Design the right-hand rear door of a care robot's body. It gives access to the battery and turns the body's rear corner. Datum: a vertical line at the hinges, on the side skin's outer face. Sizes run back from it, inward from it, and up from the floor.

- Side skin: ends 1 mm ahead of the line, flush outside; painted, as the door is.
- Two brass hinges, 40 high, knuckle 4.4, centred at heights 198 and 316. Their leaves lie inside, their pins 0.8 in; M3 holes are 8.8 back, 13 above and below each centre.
- Floor plate corner, 70 to 76 high: from 23.5 back, 5 in, to 84.5 back, 91 in.
- Magnetic catch: its strike, 1.2 thick, meets it 122.4 back, near the centreline.
- The other door meets this one at the centreline, 212 in.
- Deck underside: 390 high.
- The bumper below, with its rubber strips, rises to 84 high, 185 back; the door swings over it.

It must open past 100° and be pulled by one finger. 40 a year.

Side skin, floor corner and catch ask for three flats: one along the side that ends 25.5 mm back, a slanting facet, and a rear face 125.5 mm back. One 1.9 mm sheet of 5052-H32 gives them with two folds, of about 55° and 35°. The folds also stiffen a door some 317 mm high, so it needs no frame. At 40 a year a laser blank and a press brake need no tool of their own.

The facet passes the floor plate's corner with about 2 mm to spare. The rear face stops 1 mm short of the centreline, and the top edge 1.5 mm under the deck.

The lower edge starts 71 mm above the floor and rises to 87 at the rear, so the opening door passes 3 mm over the bumper's 84.

The front edge lies 1.5 mm back, so the painted door opens to about 115°. At 1 mm back it would meet the side skin at about 103° when bare, but at about 91° with 0.06 mm of paint on each face, 9° short of the 100° asked.

Two notches, 41 mm high, let the hinge knuckles through; 3.4 mm holes take the M3 screws. A 25 mm hole high in the rear face, near the catch, takes the finger, so no handle sticks out. The laser leaves its rim sharp where the finger pulls, so both edges are broken 0.3 mm before painting.

CAD program (FreeCAD, mm):

```python
"""Right door."""

import FreeCAD as App
import Part
from FreeCAD import Vector

SKIN = 1.9
CLEAR = {2: 2.4, 2.5: 2.9, 3: 3.4, 4: 4.5, 5: 5.5, 6: 6.6, 8: 9}
HALF = 212  # outside of the side panels
FLOOR_Z, DECK_Z = 70, 390
SEAM_GAP = 1
DOOR_EDGE = 1.5  # from the hinge line to the door's front edge: painted, it still opens past 100 degrees
DOOR_KNEE_X, TAIL, TAIL_Z = -313, (-413, 70), 87  # the doors' lower edge rises to TAIL_Z
HINGE_X = -287.5
HINGE_ZS = (198, 316)
HINGE_L = 40
KNUCKLE = 4.4
HINGE_HOLE_X = 8.8
HINGE_HOLE_Z = 13
DOOR_GRIP, DOOR_GRIP_D = (30, 345), 25  # a finger hole near the catch
EDGE_BREAK = 0.3  # on both edges of the finger hole, before the coat


def pair(size, middle=0):
    return (middle - size / 2, middle + size / 2)


def beside(points, gap):
    """The line that runs gap to the left of this one."""
    lefts = [Vector(0, 0, 1).cross(b - a).normalize() for a, b in zip(points, points[1:])]
    return [p + (m + n) * (gap / (1 + m.dot(n))) for p, m, n in zip(points, lefts[:1] + lefts, lefts + lefts[-1:])]


HINGE_HOLE_ZS = [z for middle in HINGE_ZS for z in pair(2 * HINGE_HOLE_Z, middle)]


def folded(points, t, height):
    """A folded sheet: points run along its outer face, and the metal lies to their left."""
    points = [Vector(x, y, 0) for x, y in points]
    other = beside(points, t)
    sheet = Part.Face(Part.makePolygon([*points, *other[::-1], points[0]])).extrude(Vector(0, 0, height))
    for corners, radius in ((points[1:-1], 2 * t), (other[1:-1], t)):
        middles = [c + Vector(0, 0, height / 2) for c in corners]
        bends = [e for e in sheet.Edges if any(e.CenterOfMass.distanceToPoint(m) < 0.01 for m in middles)]
        sheet = sheet.makeFillet(radius, bends)
    return sheet


def make_left_door():
    """Built about its hinge line."""
    knee, tail, top = DOOR_KNEE_X - HINGE_X, TAIL[0] - HINGE_X, DECK_Z - 1.5
    door = folded([(-DOOR_EDGE, 0), (knee, 0), (tail, TAIL[1] - HALF), (tail, SEAM_GAP - HALF)], SKIN, top)

    # the lower edge rises over the rear bumper
    lower = [(5, 0), (5, FLOOR_Z + 1), (knee - 2, FLOOR_Z + 1), (tail + 5, TAIL_Z), (tail - 5, TAIL_Z), (tail - 5, 0), (5, 0)]
    profile = Part.Face(Part.makePolygon([Vector(x, -HALF, z) for x, z in lower]))
    cuts = [profile.extrude(Vector(0, 2 * HALF, 0))]

    width, length = KNUCKLE + 0.8, HINGE_L + 1
    for z in HINGE_ZS:
        cuts.append(Part.makeBox(width, 2 * HALF, length, Vector(-width / 2, -HALF, z - length / 2)))

    for z in HINGE_HOLE_ZS:
        cuts.append(Part.makeCylinder(CLEAR[3] / 2, SKIN + 2, Vector(-HINGE_HOLE_X, 1, z), Vector(0, -1, 0)))

    r, rim = DOOR_GRIP_D / 2, DOOR_GRIP_D / 2 + EDGE_BREAK
    grip = Vector(tail, DOOR_GRIP[0] - HALF, DOOR_GRIP[1])
    section = [(0, 0), (0, rim), (EDGE_BREAK, r), (SKIN - EDGE_BREAK, r), (SKIN, rim), (SKIN, 0), (0, 0)]
    profile = Part.Face(Part.makePolygon([grip + Vector(x, y, 0) for x, y in section]))
    cuts.append(profile.revolve(grip, Vector(1, 0, 0), 360))

    for tool in cuts:
        door = door.cut(tool)
    return door


result = make_left_door().mirror(Vector(0, 0, 0), Vector(0, 1, 0))
Part.show(result)
```
